Carry a small gear drive in a case. Datum: stem axis; x right, y up, z forward.

- Pins, from z = -1.6: diameter 1 at (7.35, -5.82), (1.04, -7.16), (-5.79, -6.20); 1.2 at (-8.69, 0.61), loaded by up to 42 N. Gear backs: z = 0.3, 0.4, 1.7, 4.1.
- Motor: 10 can, 8 over flats, z = -2.5 to 9.5, at (9.83, 0.32), one flat facing the first pin. That gear's 4 mm hub passes 0.6 from it.
- Stem: 3 journal, shoulder at z = 1.7.
- Potentiometer: 8 across, 2.2 thick, 4.8 tab upward, behind z = -0.8; retainer screw at (4.4, 5.5).
- Lid at z = 12.4: 1.4 pegs at (±13.9, 6.3), screws at (-12.6, -10.2), (4.4, 5.5); its foot drops at x = -2.1.
- Screws, 1.7: board at x = ±12, y = 8.4, z = 0.6; floor at x = ±8.2, y = -14, z = -0.5.
- Cover loops: inner faces x = ±14.65, catching at y = 4.6, z = -2.8.
- Case inside: 33 wide, 31.8 between the side ribs that guide the frame.
- 100,000 yearly.

Everything here hangs on holding gear centres, so one stiff moulding carries the pins, motor and rear stem bearing. PA6-GF30 keeps its shape under tooth loads at a 0.9 mm wall.

The frame is a tub, 31.6 x 22 mm and 13.2 deep, open toward the lid. Gears and stem all drop in from that side. Each pin is pressed into a boss with 0.01 mm grip. The most loaded one is held over 5.4 mm, and the two tall bosses have R0.3 roots. The bosses' ends also take the gears' thrust, 0.1 mm behind each.

The motor goes in from the back. A seat 3 mm long grips its can, and the flats stop it turning. The cradle is left open toward the first gear, because a 0.9 mm wall won't fit in a 0.6 mm gap.

The left peg gets a round hole and the right one a slot, so moulding tolerance can't jam the lid. A rear pocket lets the potentiometer float with the stem. Board bosses, feet and sloped cover barbs stand on the same piece.

The part in FreeCAD (millimetres):

```python
"""Drive frame."""

import math
import FreeCAD as App
import Part
from FreeCAD import Vector

HEIGHT = 31
WALL = 1.5
LOOP_X = 14.65
LOOP_Y = 2.8
CATCH_Z = 4.6
CATCH_ANGLE = 35
BARB = 0.5
BARB_W = 1.2
BARB_H = 1.9
FLOOR_Z = WALL - HEIGHT / 2
FINE_DRAFT = 0.5
STAGES = ((0.25, 10, 43), (0.3, 10, 33), (0.3, 10, 36), (0.4, 10, 27), (0.5, 10, 24))  # 331:1
STAGE_ANGLES = (68, 12, 352, 293, 176)  # the way from each wheel to its pinion
PRESSURE_ANGLE, SHIFT, WHEEL_ADDENDUM = 20, 0.45, 1.1  # the last two in modules
WHEEL_SHIFTS = (-SHIFT, -SHIFT, -SHIFT, -SHIFT, 0)  # the last wheel, a toothed sector on the stem, keeps its full root
WHEEL_Z = ((10.8, 12.2), (0.4, 1.4), (1.7, 3.8), (4.1, 7), (7.3, 12.3))  # back and front face of each wheel
PIN_D = 1
OUTPUT_PIN_D = 1.2
PIN_Z = -1.6
THRUST_H = 0.1
END_PLAY = 0.1
SHOULDER_Z = 1.7
TAIL_D = 3
FRAME_W, FRAME_TOP, FRAME_BOTTOM, FRAME_WALL = 31.6, 8.2, -13.8, 0.9
FRAME_TOP_R, FRAME_BOTTOM_R = 2, 6.8
UPRIGHT_R, INSIDE_R, ROOT_R = 0.6, 0.45, 0.3  # inside corners: the gear room's upright ones, those along its floors, and those of pin bosses and motor seat
SHUT_OFF = 3  # lean of the openings through which core and cavity meet
BACK_Z = -0.8
LID_Z = 12.4
JOURNAL_PLAY = 0.1
REAR_BEARING_D = 4.8
PIN_BOSS_D, PIN_BOSS_Z, PIN_GRIP, PIN_PLAY, WHEEL_GAP = 2.8, -2.4, 0.01, 0.03, 0.3
LID_SCREWS = ((-12.6, -10.2), (4.4, 5.5))
PEG_X, PEG_Y, PEG_D, PEG_H, PEG_SLOT, PEG_BOSS_R = 13.9, 6.3, 1.4, 1.4, 0.3, 1.55
SUNK_L = 5
PILOT_D = 1.35
BOSS_D = 3.6
BOSS_H = 4
BOSS_PAD_D = 3.2
LEAD_IN = 0.3
PAN_PILOT_L, SUNK_PILOT_L = 3.8, 4.4
BOARD_SCREW_X, BOSS_Z = 12, 0.6
BOSS_TIES = (2, 2, 2, 0)  # fill the slits beside the two board bosses and the left foot's
REAR_FOOT_X, REAR_FOOT_Z, FRONT_FOOT_X, FRONT_FOOT_Z = 8.2, -0.5, -2.1, 10.4  # three feet: two on the frame, one on the lid
GEAR_FLOOR_Z = BACK_Z + FRAME_WALL
CAN_D = 10
CAN_FLATS = 8
CAN_GRIP = 0.04
CAN_SEAT = 3
CRADLE_GAP_W = 4  # at the floor; the cradle is open toward the first gear's hub
BUSH_D = 4
MOTOR_Z, MOTOR_PLATE_T = 9.5, 1
POT_D = 8
POT_T = 2.2
POT_TAB_W = 4.8
POT_TAB_Y = 5.9
POT_FLOAT = 0.15
RETAINER_SCREW = LID_SCREWS[1]
RETAINER_SPIGOT = 0.6
RETAINER_Z = BACK_Z - POT_T - END_PLAY / 2
BOARD_Z = 8.4


def slope(degrees):
    return math.tan(math.radians(degrees))


def polar(radius, degrees):
    return Vector(radius * math.cos(math.radians(degrees)), radius * math.sin(math.radians(degrees)), 0)


def involute(radians):
    return math.tan(radians) - radians


def centre_distance(stage):
    """Grows beyond the pitch radii where the two shifts don't cancel."""
    (module, pinion, wheel), alpha = STAGES[stage], math.radians(PRESSURE_ANGLE)
    wanted, working = involute(alpha) + 2 * (SHIFT + WHEEL_SHIFTS[stage]) * math.tan(alpha) / (pinion + wheel), alpha
    for _ in range(5):
        working -= (involute(working) - wanted) / math.tan(working) ** 2
    return module * (pinion + wheel) / 2 * math.cos(alpha) / math.cos(working)


def lay_out_train():
    """Centre of the motor pinion, the four compound gears and the stem."""
    centres = [Vector(0, 0, 0)]
    for stage in reversed(range(len(STAGES))):
        centres = [centres[0] + polar(centre_distance(stage), STAGE_ANGLES[stage])] + centres
    return centres


CENTRES = lay_out_train()
PINS = tuple(zip(CENTRES[1:5], (PIN_D, PIN_D, PIN_D, OUTPUT_PIN_D)))
MOTOR_SEAT = App.Placement(CENTRES[0], App.Rotation(Vector(0, 0, 1), STAGE_ANGLES[0]))
FEET = ((-REAR_FOOT_X, REAR_FOOT_Z), (REAR_FOOT_X, REAR_FOOT_Z), (FRONT_FOOT_X, FRONT_FOOT_Z))


def wheel_tip(stage):
    module, _, wheel = STAGES[stage]
    return module * (wheel / 2 + WHEEL_SHIFTS[stage] + WHEEL_ADDENDUM)


def joined(*curves):
    """The face within the curves and the straight lines from each to the next."""
    edges = []
    for curve, following in zip(curves, curves[1:] + curves[:1]):
        edges += [curve.toShape(), Part.LineSegment(curve.EndPoint, following.StartPoint).toShape()]
    return Part.Face(Part.Wire(edges))


def rounded_rectangle(x, y, width, height, bottom_r, top_r):
    """Centred on x, y."""
    corners = ((1, 1, top_r, 0), (-1, 1, top_r, 90), (-1, -1, bottom_r, 180), (1, -1, bottom_r, 270))
    arcs = []
    for side, end, radius, start in corners:
        centre = Vector(x + side * (width / 2 - radius), y + end * (height / 2 - radius), 0)
        arcs.append(Part.Arc(*[centre + polar(radius, start + turn) for turn in (0, 45, 90)]))
    return joined(*arcs)


def loft(lower, low, upper, high):
    """The solid between two outlines, each raised to its level."""
    return Part.makeLoft([lower.Wires[0].translated(Vector(0, 0, low)), upper.Wires[0].translated(Vector(0, 0, high))], True, True)


def edges_at(shape, z):
    return [edge for edge in shape.Edges if abs(edge.CenterOfMass.z - z) < 1e-3]


def can_outline(grow=0):
    """The motor's can, with its flats across x."""
    radius, x = CAN_D / 2 + grow, CAN_FLATS / 2 + grow
    y = math.sqrt(radius ** 2 - x ** 2)
    return joined(
        Part.Arc(Vector(x, y, 0), Vector(0, radius, 0), Vector(-x, y, 0)),
        Part.Arc(Vector(-x, -y, 0), Vector(0, -radius, 0), Vector(x, -y, 0)),
    )


def frame_outline(inset=0):
    return rounded_rectangle(
        0, (FRAME_TOP + FRAME_BOTTOM) / 2,
        FRAME_W - 2 * inset, FRAME_TOP - FRAME_BOTTOM - 2 * inset,
        FRAME_BOTTOM_R - inset, FRAME_TOP_R - inset,
    )


def sunk_hole(radius, mouth_radius, depth, angle):
    """A countersunk hole, down from z = 0."""
    sink = (mouth_radius - radius) / slope(angle / 2)
    profile = [(0, 0), (mouth_radius, 0), (radius, -sink), (radius, -depth), (0, -depth), (0, 0)]
    face = Part.Face(Part.makePolygon([Vector(x, 0, z) for x, z in profile]))
    return face.revolve(Vector(0, 0, 0), Vector(0, 0, 1), 360)


def pilot_hole(depth):
    """A screw's pilot with its lead-in, down from z = 0."""
    return sunk_hole(PILOT_D / 2, PILOT_D / 2 + LEAD_IN, depth, 90)


def board_bosses():
    """Mouths of the two board screws, z pointing out of each."""
    return [App.Placement(Vector(side * BOARD_SCREW_X, BOARD_Z, BOSS_Z), App.Rotation(Vector(1, 0, 0), -90)) for side in (-1, 1)]


def foot_bosses():
    """Mouths of the frame's two foot screws and the lid's one."""
    return [App.Placement(Vector(x, FLOOR_Z, z), App.Rotation(Vector(1, 0, 0), 90)) for x, z in FEET]


def boss_outline(mouth, tie=0):
    """The block round an upright screw, seen along the stem; tie widens it toward the nearer side wall."""
    x = mouth.Base.x + math.copysign(tie / 2, mouth.Base.x)
    y = mouth.Base.y - math.copysign(BOSS_H / 2 + LEAD_IN + END_PLAY, mouth.Base.y)
    return rounded_rectangle(x, y, BOSS_D + tie, BOSS_H, LEAD_IN, LEAD_IN)


def cradle_outline():
    """One wall round the motor's can, tied to the right peg's boss."""
    wall = can_outline().makeOffset2D(FRAME_WALL).transformed(MOTOR_SEAT.toMatrix())
    return wall.fuse(Part.makePlane(2 * PEG_BOSS_R, CAN_D / 2, Vector(PEG_X - PEG_BOSS_R, PEG_Y - CAN_D / 2, 0)))


def lid_screw_outline(place, angle):
    """The post round a lid screw, run into the wall."""
    radius = BOSS_D / 2
    post = joined(
        Part.Arc(Vector(-radius, 0, 0), Vector(0, -radius, 0), Vector(radius, 0, 0)),
        Part.LineSegment(Vector(radius, BOSS_D, 0), Vector(-radius, BOSS_D, 0)),
    )
    return post.transformed(App.Placement(Vector(*place, 0), App.Rotation(Vector(0, 0, 1), angle)).toMatrix())


def gear_room():
    """The frame's hollow, sunk step by step round the motor's cradle and the bosses, with its inside corners rounded."""
    blocks = [(boss_outline(mouth, tie), mouth.Base.z + BOSS_D / 2) for mouth, tie in zip(board_bosses() + foot_bosses()[:2], BOSS_TIES)]
    standing = [(cradle_outline(), MOTOR_Z + MOTOR_PLATE_T), *blocks]
    posts = [lid_screw_outline(LID_SCREWS[0], 135), lid_screw_outline(LID_SCREWS[1], 0)]
    for x in (-PEG_X - PEG_D, PEG_X + PEG_D - PEG_SLOT / 2):
        posts.append(rounded_rectangle(x, PEG_Y + PEG_D, 2 * (PEG_D + PEG_BOSS_R), 2 * (PEG_D + PEG_BOSS_R), PEG_BOSS_R, PEG_BOSS_R))
    steps = []
    for level in sorted({GEAR_FLOOR_Z, *(top for _, top in standing)}):
        room = frame_outline(FRAME_WALL).cut(posts + [outline for outline, top in standing if top > level])
        draft = (LID_Z - level) * slope(FINE_DRAFT)
        for face in room.Faces:
            for core in face.makeOffset2D(-UPRIGHT_R).Faces:
                step = loft(core.makeOffset2D(UPRIGHT_R - draft), level, core.makeOffset2D(UPRIGHT_R), LID_Z)
                steps.append(step.makeFillet(INSIDE_R, edges_at(step, level)))
    hollow = steps[0]
    for step in steps[1:]:
        hollow = hollow.fuse(step).removeSplitter()
    return hollow


def opening(left, bottom, width, height, low):
    """A block from low up to the lid that widens by the shut-off's lean."""
    wires = []
    for z in (low, LID_Z):
        grow = (z - low) * slope(SHUT_OFF)
        x1, x2, y1, y2 = left - grow, left + width + grow, bottom - grow, bottom + height + grow
        wires.append(Part.makePolygon([Vector(x1, y1, z), Vector(x2, y1, z), Vector(x2, y2, z), Vector(x1, y2, z), Vector(x1, y1, z)]))
    return Part.makeLoft(wires, True, True)


def cradle_gap():
    """Where the cradle leaves the can's flat bare; it widens toward the lid, and leans in over the can."""
    gap = opening((CAN_GRIP - CAN_FLATS) / 2 - 2 * FRAME_WALL, -CRADLE_GAP_W / 2, 2 * FRAME_WALL, CRADLE_GAP_W, GEAR_FLOOR_Z)
    return gap.transformed(MOTOR_SEAT.toMatrix())


def foot_notch():
    """The way for the lid's foot through the frame's bottom wall."""
    width = BOSS_D + 2 * END_PLAY
    return opening(FRONT_FOOT_X - width / 2, FRAME_BOTTOM - BOSS_D / 2, width, BOSS_D, FRONT_FOOT_Z - BOSS_D / 2 - END_PLAY)


seats = [back - END_PLAY for back in (WHEEL_Z[1][0] - THRUST_H, WHEEL_Z[1][0], WHEEL_Z[2][0], WHEEL_Z[3][0])]

# A tub with an even wall round its back edge, the gear room, and the openings for the first gear's hub and the lid's foot
frame = loft(frame_outline((LID_Z - BACK_Z) * slope(FINE_DRAFT)), BACK_Z, frame_outline(), LID_Z)
frame = frame.makeFillet(INSIDE_R + FRAME_WALL, edges_at(frame, BACK_Z))
frame = frame.cut(gear_room())
frame = frame.cut(cradle_gap())
frame = frame.cut(foot_notch())

# Thrust pads and pin bosses; the stem's rear bearing is cut back for the second wheel
bearing_h = SHOULDER_Z - END_PLAY - GEAR_FLOOR_Z
bearing = Part.makeCylinder(REAR_BEARING_D / 2, bearing_h, Vector(0, 0, GEAR_FLOOR_Z))
bearing = bearing.cut(Part.makeCylinder(wheel_tip(1) + 3 * WHEEL_GAP, bearing_h, CENTRES[2] + Vector(0, 0, GEAR_FLOOR_Z)))
frame = frame.fuse(bearing)
for (place, pin), seat in zip(PINS, seats):
    back_boss = Part.makeCone(PIN_BOSS_D / 2 + LEAD_IN / 2, PIN_BOSS_D / 2 + LEAD_IN, BACK_Z - PIN_BOSS_Z, place + Vector(0, 0, PIN_BOSS_Z))
    front_boss = Part.makeCone(PIN_BOSS_D / 2 + (seat - GEAR_FLOOR_Z) * slope(FINE_DRAFT), PIN_BOSS_D / 2, seat - GEAR_FLOOR_Z, place + Vector(0, 0, GEAR_FLOOR_Z))
    hole = sunk_hole((pin - PIN_GRIP) / 2, pin / 2 + END_PLAY, seat - PIN_Z, 60)
    frame = frame.fuse([back_boss, front_boss]).cut(hole.translated(place + Vector(0, 0, seat)))
frame = frame.removeSplitter()

# The two tall bosses carry the most load, and are rounded at the root
roots = [
    edge for edge in edges_at(frame, GEAR_FLOOR_Z)
    if isinstance(edge.Curve, Part.Circle)
    and any((edge.Curve.Center - place - Vector(0, 0, GEAR_FLOOR_Z)).Length < 1e-3 for place in CENTRES[3:5])
]
frame = frame.makeFillet(ROOT_R, roots)

# On the back: a pocket in which the potentiometer floats with the stem, keyed by its tab; its rim locates the retainer
pocket_r = POT_D / 2 + POT_FLOAT
rim_h = BACK_Z - RETAINER_Z
rim = Part.makeCylinder(pocket_r + FRAME_WALL, rim_h, Vector(0, 0, RETAINER_Z)).fuse([
    Part.makeBox(POT_TAB_W + 2 * FRAME_WALL, POT_TAB_Y, rim_h, Vector(-POT_TAB_W / 2 - FRAME_WALL, 0, RETAINER_Z)),
    Part.makeCylinder(BOSS_D / 2, rim_h, Vector(*RETAINER_SCREW, RETAINER_Z)),
])
rim = rim.cut([
    Part.makeCylinder(pocket_r, rim_h, Vector(0, 0, RETAINER_Z)),
    Part.makeBox(POT_TAB_W + PIN_PLAY, 2 * POT_TAB_Y, rim_h, Vector(-(POT_TAB_W + PIN_PLAY) / 2, 0, RETAINER_Z)),
    Part.makeBox(CAN_D / 2, CAN_D / 2, rim_h, Vector(CENTRES[0].x - CAN_D / 2 - LEAD_IN - CAN_D / 4, CENTRES[0].y - CAN_D / 4, RETAINER_Z)),
])
spigot_z = RETAINER_Z - RETAINER_SPIGOT
spigot = Part.makeCylinder(pocket_r + FRAME_WALL, RETAINER_SPIGOT, Vector(0, 0, spigot_z)).cut([
    Part.makeCylinder(pocket_r, RETAINER_SPIGOT, Vector(0, 0, spigot_z)),
    Part.makeBox(2 * POT_D, 2 * POT_D, RETAINER_SPIGOT, Vector(0, -POT_D / 2 + FRAME_WALL, spigot_z)),
    Part.makeBox(2 * POT_D, 2 * POT_D, RETAINER_SPIGOT, Vector(-POT_D / 2 + FRAME_WALL, POT_D / 2 - FRAME_WALL, spigot_z)),
])
frame = frame.fuse(rim).fuse(spigot)
retainer_mouth = App.Placement(Vector(*RETAINER_SCREW, RETAINER_Z), App.Rotation(Vector(1, 0, 0), 180))
frame = frame.cut(pilot_hole(SUNK_PILOT_L).transformed(retainer_mouth.toMatrix()))

# Bosses for the board and the rear feet
for mouth, depth in zip(board_bosses() + foot_bosses()[:2], (PAN_PILOT_L, PAN_PILOT_L, SUNK_PILOT_L, SUNK_PILOT_L)):
    block = boss_outline(mouth).translated(Vector(0, 0, mouth.Base.z - BOSS_D / 2)).extrude(Vector(0, 0, BOSS_D))
    pad = Part.makeCylinder(BOSS_PAD_D / 2, BOSS_H / 2, Vector(0, 0, -BOSS_H / 2)).transformed(mouth.toMatrix())
    frame = frame.fuse(block).fuse(pad).cut(pilot_hole(depth).transformed(mouth.toMatrix()))

# Barbs for the cover, each on a post: ramped underneath, so that the cover can be prised off
root, tip, shoulder = BOARD_SCREW_X + BOSS_PAD_D / 2, LOOP_X + BARB, CATCH_Z + BARB * slope(CATCH_ANGLE)
barb_z = -LOOP_Y - BARB_W / 2
post = Part.makeBox(BOSS_PAD_D / 2, BARB_H, BOSS_Z - BOSS_D / 2 - barb_z, Vector(root - BOSS_PAD_D / 2, CATCH_Z, barb_z))
profile = [
    (root, CATCH_Z), (LOOP_X, CATCH_Z), (tip, shoulder), (tip, shoulder + 2 * END_PLAY),
    (LOOP_X - END_PLAY, CATCH_Z + BARB_H), (root, CATCH_Z + BARB_H), (root, CATCH_Z),
]
barb = Part.Face(Part.makePolygon([Vector(x, y, barb_z) for x, y in profile])).extrude(Vector(0, 0, BARB_W))
barb = post.fuse(barb).removeSplitter()
frame = frame.fuse(barb).fuse(barb.mirror(Vector(0, 0, 0), Vector(1, 0, 0)))

# The motor's seat grips the front of its can
seat_z = MOTOR_Z - CAN_SEAT
grip = can_outline(-CAN_GRIP / 2).translated(Vector(0, 0, seat_z)).extrude(Vector(0, 0, CAN_SEAT))
grip = grip.makeFillet(ROOT_R, edges_at(grip, MOTOR_Z))
well = loft(can_outline((seat_z - RETAINER_Z) * slope(FINE_DRAFT) - CAN_GRIP / 2), RETAINER_Z, can_outline(-CAN_GRIP / 2), seat_z)
bush = Part.makeCylinder((BUSH_D + PIN_PLAY) / 2, MOTOR_PLATE_T, Vector(0, 0, MOTOR_Z))
for tool in (grip, well, bush):
    frame = frame.cut(tool.transformed(MOTOR_SEAT.toMatrix()))
journal = sunk_hole((TAIL_D + JOURNAL_PLAY) / 2, (TAIL_D + JOURNAL_PLAY) / 2 + 2 * END_PLAY, SHOULDER_Z - END_PLAY - BACK_Z, 90)
frame = frame.cut(journal.translated(Vector(0, 0, SHOULDER_Z - END_PLAY)))

# Holes for the lid's screws and pegs; the right peg has a slot
for x, y in LID_SCREWS:
    frame = frame.cut(pilot_hole(SUNK_L).translated(Vector(x, y, LID_Z)))
peg_r, peg_mouth_r = (PEG_D + PIN_PLAY) / 2, PEG_D / 2 + LEAD_IN
frame = frame.cut(sunk_hole(peg_r, peg_mouth_r, 3 * PEG_H, 90).translated(Vector(-PEG_X, PEG_Y, LID_Z)))
slot = joined(
    Part.Arc(Vector(PEG_SLOT / 2, -peg_r, 0), Vector(PEG_SLOT / 2 + peg_r, 0, 0), Vector(PEG_SLOT / 2, peg_r, 0)),
    Part.Arc(Vector(-PEG_SLOT / 2, peg_r, 0), Vector(-PEG_SLOT / 2 - peg_r, 0, 0), Vector(-PEG_SLOT / 2, -peg_r, 0)),
).extrude(Vector(0, 0, -3 * PEG_H))
frame = frame.cut(slot.translated(Vector(PEG_X, PEG_Y, LID_Z)))
frame = frame.cut(Part.makeCone(0, peg_mouth_r, peg_mouth_r, Vector(PEG_X, PEG_Y, LID_Z - peg_mouth_r)))

result = frame.removeSplitter()
Part.show(result)
```
